Could you size the upper arm of our desk lamp? It joins the elbow barrel to the swivel that carries the head. Datum is the elbow axis. The barrel is 16 mm across, and the arm ends inside it 5.2 mm from the axis. The swivel's collar, 9 mm across, starts at 200 mm and takes in 4.5 mm of the arm. Both sockets will be drilled to suit you, with 0.1 mm of clearance.

Three wires in a 4.5 mm braided sleeve are pulled through after assembly and must not be cut. The head weighs 0.28 kg, centred about 260 mm from the elbow. At the elbow's end stop someone may also push with 15 N as far out as 300 mm. The arm is in full view and should look slim. 20,000 a year.

The wires set the inside and the collar sets the outside. A 5 mm bore lets the 4.5 mm sleeve slide, and 7 mm outside leaves nearly 1 mm of collar round the socket. That makes it 7 × 1, a stock size.

Against the stop the worst moment is 15 N × 0.3 m plus 0.7 N m from the head's weight, or 5.2 N m. The section modulus is 24.9 mm³, so the stress is about 210 MPa. S355 steel takes that, and it can be silver-brazed at both ends.

The length is 200 + 4.5 − 5.2 = 199.3 mm. It is sawn square, and both mouths of the bore are eased by 0.3 mm so that the braid is not cut as it is drawn in. There are no cross holes or bends to weaken it. After brazing it is nickel-plated with a brushed look.

CAD program (FreeCAD, mm):

```python
"""Upper tube. z runs along the arm from the tube's elbow end, which lies 5.2 mm from the elbow axis."""

import FreeCAD as App
import Part
from FreeCAD import Vector

BORE_EDGE = 0.3
UPPER_L = 200
TUBE_D = 7
TUBE_WALL = 1
CENTRE_SOCKET_R = 5.2
FERRULE_SOCKET = 4.5
UPPER_TUBE_L = UPPER_L + FERRULE_SOCKET - CENTRE_SOCKET_R


def ring(outside, bore, thick):
    return Part.makeCylinder(outside / 2, thick).cut(Part.makeCylinder(bore / 2, thick))


def bore_edges(part):
    """The mouths of the wire bore."""
    circles = [e for e in part.Edges if isinstance(e.Curve, Part.Circle)]
    smallest = min(e.Curve.Radius for e in circles)
    return [e for e in circles if e.Curve.Radius < smallest + 0.001]


length = UPPER_TUBE_L

tube = ring(TUBE_D, TUBE_D - 2 * TUBE_WALL, length)
tube = tube.makeChamfer(BORE_EDGE, bore_edges(tube))

result = tube
Part.show(result)
```
